- Side wall of a remote mower's chassis: it guards the blade and carries two gearmotors. 600 a year.
- Datum: the deck's top face, midway between the axles; y runs rearward. The ground is 99 mm below.
- Deck: 4 mm thick, y −292 to 334, with edge tabs 30 mm long at y ±178. Its rear lip hangs to 36 mm below datum.
- Two cross bars, 6 mm thick, end in tenons 20 mm high at y ±213, centred 24 mm below datum.
- Gearmotors: M8 bolts at y ±158 and ±198, 28 mm below datum. Each motor reacts up to 58 N m about its axle.
- Tyres are 260 mm across, on axles at y ±178.
- The blade sweeps a circle 400 mm across, centred on the datum. From cross bar to cross bar, the lower edge must lie 20 to 27 mm above the ground, as the blade runs as low as 30.
- Behind the rear tyres, nothing may touch a 25-degree bank.
- Stones, wet grass.

The skirt is a flat plate, so it is laser cut from 5 mm S235 and welded to the deck without a fold.

It reaches 74 mm below the deck's top, which puts its edge 25 mm above the ground, 5 under the lowest blade. If the two skirt bolts take a motor's whole reaction, each bears 58 / 0.04 = 1,450 N. On 8 × 5 mm of plate that is 36 MPa.

A full-depth tail would touch a bank of about 10 degrees. So the lower edge rises from y 240 to the deck lip's depth at y 334, and the tail clears 26. The rise starts 40 mm behind the blade's circle.

Notches 30.2 mm long and 4 deep take the deck's tabs flush. Slots of 6.2 × 20.2 take the tenons. With 0.2 mm of play they set the plate square and to height, so the welder needs no measuring. The bolt holes are 9 mm.

The part in CadQuery (millimetres):

```python
"""Skirt, drawn lying flat: x is the brief's y, y is the height from the deck's top face, z is the plate's thickness."""

import cadquery as cq

WHEELBASE = 356
TYRE_D = 260
AXLE_Z = TYRE_D / 2
AXLE_Y = WHEELBASE / 2
EAR_Y = 20
EAR_DROP = 59
DECK_Z = 99
DECK_T = 4
REAR_Y = 334
SKIRT_T, SKIRT_H, SKIRT_FRONT, SKIRT_RAKE = 5, 74, -286, 10
SKIRT_HEEL_Y = 240  # from here the skirt rises to the rear lip, so that the tail clears a bank of 26 degrees
DECK_TAB_L = 30
TENON_H = 20
TENON_PLAY = 0.2
REAR_LIP_H = 36
CROSS_BAR_Y, CROSS_BAR_H, CROSS_BAR_T = 213, 40, 6
CLEAR = {4: 4.5, 5: 5.5, 6: 6.6, 8: 9, 10: 10.5, 12: 13, 16: 16.3}  # clearance holes
SIDES = (-1, 1)

skirt = (
    cq.Workplane("XY")
    .polyline([
        (SKIRT_FRONT, 0),
        (SKIRT_FRONT + SKIRT_RAKE, -SKIRT_H),
        (SKIRT_HEEL_Y, -SKIRT_H),
        (REAR_Y, -REAR_LIP_H),
        (REAR_Y, 0),
    ])
    .close()
    .extrude(SKIRT_T)
    .edges("|Z").edges(">X")
    .fillet(2 * DECK_T)
    .faces(">Z").workplane(origin=(0, 0, 0))
    .pushPoints([(s * AXLE_Y, 0) for s in SIDES])
    .rect(DECK_TAB_L + TENON_PLAY, 2 * DECK_T)
    .cutThruAll()
    .pushPoints([(s * CROSS_BAR_Y, -DECK_T - CROSS_BAR_H / 2) for s in SIDES])
    .rect(CROSS_BAR_T + TENON_PLAY, TENON_H + TENON_PLAY)
    .cutThruAll()
    .pushPoints([(a * AXLE_Y + b * EAR_Y, AXLE_Z - EAR_DROP - DECK_Z) for a in SIDES for b in SIDES])
    .hole(CLEAR[8])
)

result = skirt
```
